An upper and a lower cover enclose a robot arm's elbow, 100 of each a year; the datum is where the elbow axis (x) crosses the roll axis, with y to the rear. They fasten to a metal frame's faces 38 mm above and below, at M3 threads at x, y of (-26, 40), (57.5, 22) and (57.5, -24). The upper arm's face turns past at x = 83, with a 95 mm gear flange that reaches inside; the forearm, 130 mm across, turns from 91 mm forward; a fixed round housing, 91 mm across, leaves at the rear; and a snap-in cap, 103 mm across, closes the side at x = -79.5 and needs an 88 mm bore 23 mm long. The lower cover also holds two distance sensors, 14 mm across and 9 mm long, behind 17 mm windows 1.5 mm thick, looking ahead and slightly down. Loads are only knocks indoors.

The frame carries the arm, so these covers only need to look right and come off easily. I print them in ABS with 2.4 mm walls and paint them; two large moulds for 100 pairs a year would cost far more than the printing.

The form is a drum 150 mm across, with a neck that tapers to the forearm's 130 mm and a 14 mm blend between them. It ends 1 mm short of both turning neighbours, and a 100 mm mouth clears the gear's flange by 2.5 mm all round. The halves meet at the roll axis with a 0.4 mm seam. Each is held by three screws in counterbored posts that stand on the frame, so the thin skin isn't clamped.

The cap's collar is shared between the halves. A chin 118 mm wide gives the sensors a forward view below the forearm: they look 17.5° down from its line and 13.5° to either side. Their pockets and the windows' seats are formed in the lower half.

The part in CadQuery (millimetres):

```python
"""Upper elbow shell."""

import cadquery as cq

SHELL_WALL = 2.4
LEAD_IN = 0.5
CLEARANCE = {3: 3.4, 4: 4.5, 5: 5.5}
COUNTERBORE = {3: 6, 4: 8, 5: 10}
REDUCER_FACE, FLANGE_THICK = 19, 7
CLIP_LENGTH = 23
ELBOW_RADIUS, ELBOW_END, ELBOW_SHOULDER, ELBOW_NEAR, ELBOW_LAND = 75, 82, -62, -79.5, 54
ELBOW_CLIP = 44
ELBOW_MOUTH = 50
ELBOW_HEEL = 74  # the drum's radius where it meets the upper arm
ROOT_RADIUS, ROOT, NECK_RADIUS, NECK_BLEND = 65, 91, 66, 14
STUB_RADIUS = 45.5
STUB_END = -162
SEAM = 0.4
ROLL_FACE = -32  # output of the forearm's reducer
ROLL_SEAT = ROLL_FACE - REDUCER_FACE
FRAME_HALF = 38
FRAME_REAR = ROLL_SEAT + FLANGE_THICK
SHELL_SCREWS, SHELL_POST, SHELL_GRIP = [(-26, 40), (57.5, 22), (57.5, -24)], 10, 4  # x, y


def turned(profile):
    """A profile of (radius, level) points, revolved about the x axis."""
    return (
        cq.Workplane("XY")
        .polyline([(level, radius) for radius, level in profile])
        .close()
        .revolve(360, (0, 0, 0), (1, 0, 0))
    )


def holes(points, diameter, start, end):
    return (
        cq.Workplane("XY", origin=(0, 0, start))
        .pushPoints(points)
        .circle(diameter / 2)
        .extrude(end - start)
    )


def clip_collar(radius, face, way):
    """The ring behind a shell's end face that a cap's clips reach through."""
    end = face + way * CLIP_LENGTH
    return turned([
        (radius + LEAD_IN, face),
        (radius + SHELL_WALL, face),
        (radius + SHELL_WALL, end),
        (radius, end),
        (radius, face + way * LEAD_IN),
    ])


def elbow_skin(wall=0):
    """Drum and neck; with a wall, the room in them."""
    k = 0.4 * wall
    drum = turned([
        (0, ELBOW_NEAR + wall),
        (ELBOW_LAND - k, ELBOW_NEAR + wall),
        (ELBOW_RADIUS - wall, ELBOW_SHOULDER + k),
        (ELBOW_HEEL - wall, ELBOW_END - wall),
        (0, ELBOW_END - wall),
    ])
    # the neck is revolved from the near side, so that its blend runs unbroken over the top
    neck = (
        cq.Workplane("XY")
        .polyline([(0, 0), (wall - NECK_RADIUS, 0), (wall - ROOT_RADIUS, 1 - ROOT), (0, 1 - ROOT)])
        .close()
        .revolve(360, (0, 0, 0), (0, -1, 0))
    )
    skin = drum.union(neck)
    if not wall:
        skin = skin.edges().filter(lambda e: e.geomType() not in ("CIRCLE", "LINE")).fillet(NECK_BLEND)
    return skin


# posts that stand on the frame's edge, and the counterbored holes in them
posts = holes(SHELL_SCREWS, SHELL_POST, FRAME_HALF, 90)
hollow = elbow_skin(SHELL_WALL).cut(posts)

shell = (
    elbow_skin()
    .cut(hollow)
    .cut(holes(SHELL_SCREWS, CLEARANCE[3], FRAME_HALF, 90))
    .cut(holes(SHELL_SCREWS, COUNTERBORE[3] + 0.4, FRAME_HALF + SHELL_GRIP, 90))
)

# near end, with its clip collar
shell = shell.cut(cq.Workplane("YZ", origin=(ELBOW_NEAR, 0, 0)).circle(ELBOW_CLIP + 1).extrude(5))
shell = shell.union(clip_collar(ELBOW_CLIP, ELBOW_NEAR, 1))

# mouth to the upper arm, and the opening for the stub
shell = shell.cut(cq.Workplane("YZ", origin=(ELBOW_END - 5, 0, 0)).circle(ELBOW_MOUTH).extrude(5))
shell = shell.cut(
    cq.Workplane("XZ", origin=(0, -FRAME_REAR, 0)).circle(STUB_RADIUS + 0.3).extrude(STUB_END - FRAME_REAR)
)

# the half above the seam
upper = cq.Workplane("XY", origin=(0, 0, SEAM / 2)).box(400, 400, 200, centered=(True, True, False))
result = shell.intersect(upper)
```
